Hoses connect to an air blow gun through a threaded bush in the foot of its nylon grip, and 50,000 bushes a year are needed. Measured from the bush's outer face, it takes a G 1/4 connector (13.157 mm, 19 threads an inch) or an R 1/4 taper one whose thread is 9.5 mm long, and leads on to a 9.8 mm air bore in the grip; the nylon collar round it is 21.6 mm across and needs at least 2 mm of wall, and the bush may be up to 20 mm long. At 10 bar the connector is pushed out with about 140 N, it is tightened with a spanner, and the joint between bush and nylon must stay airtight in oily, damp air from -10 to 60 °C.

A taper connector wedges its thread outward, so the thread is cut in brass C360 and the grip is moulded round it. One chucking from bar does the whole piece.

The thread runs 12.4 mm deep, which clears the 9.5 mm connector. Two 17 mm bands, knurled against the spanner's torque, stand on a 15.6 mm neck and leave 2.3 mm of nylon in the collar. Nylon fills the 3 mm groove between them and holds against pull: one shoulder has 36 mm², so 140 N presses it with about 4 MPa.

Both ends are plain, so the mould's steel can shut on the outer one. Past the thread the bore is 11.8 mm, wider than the grip's 9.8 mm. Nylon can therefore wrap the inner end, gripping the outside when it shrinks and the inside when it swells.

The part in CadQuery (millimetres):

```python
"""Inlet insert."""

import cadquery as cq

G_MAJOR = 13.157
G_CORE = 11.8
INSERT_D, INSERT_NECK, INSERT_LENGTH, INSERT_TAPPED, INSERT_BANDS = 17, 15.6, 16, 12.4, [(2, 5.5), (8.5, 12)]
BREAK = 0.2


def banded(neck, d, start, end, bands):
    # The outside of a moulded-in bush: plain ends, and two bands with a groove between them, whose knurl is drawn plain
    return [(neck, start), *[corner for a, b in bands for corner in ((neck, a), (d, a), (d, b), (neck, b))], (neck, end)]


INSERT_OUTSIDE = banded(INSERT_NECK, INSERT_D, 0, INSERT_LENGTH, INSERT_BANDS)
outline = [*INSERT_OUTSIDE, (G_CORE, INSERT_LENGTH), (G_CORE, INSERT_TAPPED), (G_MAJOR, INSERT_TAPPED), (G_MAJOR, BREAK), (G_MAJOR + 2 * BREAK, 0)]

result = (
    cq.Workplane("XZ")
    .polyline([(d / 2, z) for d, z in outline])
    .close()
    .revolve(360, (0, 0, 0), (0, 1, 0))
)
```
